A hinged arm in a cat toy must stay down on its track even when the toy is nudged, so a light spring presses it there with 3 to 6 mN m over its whole swing, from 2° above level to 24° below. Around the hinge axis there is a sleeve 4.5 mm across and, beside the arm's web, 3.3 mm of width up to the fork. Both supports lie 3 mm below the axis when the arm is level: the hub's begins 4 mm inward of it, the arm's runs from 4.5 to 9 mm outward. The arm swings twice a turn, at up to 40 turns a minute; 50,000 springs are needed a year.

A torsion spring round the sleeve uses room that is already there. It has four coils of 0.4 mm spring steel wire at a mean radius of 2.8 mm. That leaves 5.2 mm inside, clear of the sleeve. The coil is 2.4 mm wide, and the legs, which run on at its slant, bring the spring to 2.85 mm in the 3.3 mm available.

Two straight legs, 8 mm long, leave the coil at its lowest point in opposite directions. Their undersides lie 3 mm below the axis, flat on both supports, so no hooks are needed.

The rate is 206,000 × 0.4⁴ / (64 × 5.6 × 4.3) = 3.4 mN m per radian, counting the legs' bending as 0.3 of a coil. Wound about 80° from its free shape, it presses with 4.8 mN m at level and still 3.3 at 24° down. So soft a spring takes only about 5 of the drive's 30 mN m on the climb. The wire sees 32 × 4.8 / (π × 0.4³) = 760 MPa, moderate for wire this thin.

CAD program (CadQuery, mm):

```python
"""Arm spring. Wound about z, the hinge axis; x points down and y outward along the arm. One leg presses on the arm's ledge, the other on the hub's.
Drawn as fitted, with the arm level: it is then wound by the angle "free", in degrees, from its free shape, in which the legs hang lower."""

import cadquery as cq

ARM_SPRING = dict(wire=0.4, radius=2.8, coils=4, pitch=0.5, leg=8, free=80)

wire, radius, pitch, leg = (ARM_SPRING[k] for k in ("wire", "radius", "pitch", "leg"))
coil = cq.Wire.makeHelix(pitch, pitch * ARM_SPRING["coils"], radius)
spring = (
    cq.Workplane(cq.Plane(coil.positionAt(0), normal=coil.tangentAt(0)))
    .circle(wire / 2)
    .sweep(coil, isFrenet=True)
)
for end, way in ((0, -1), (1, 1)):
    plane = cq.Plane(coil.positionAt(end), normal=coil.tangentAt(end) * way)
    spring = spring.union(cq.Workplane(plane).circle(wire / 2).extrude(leg))

result = spring
```
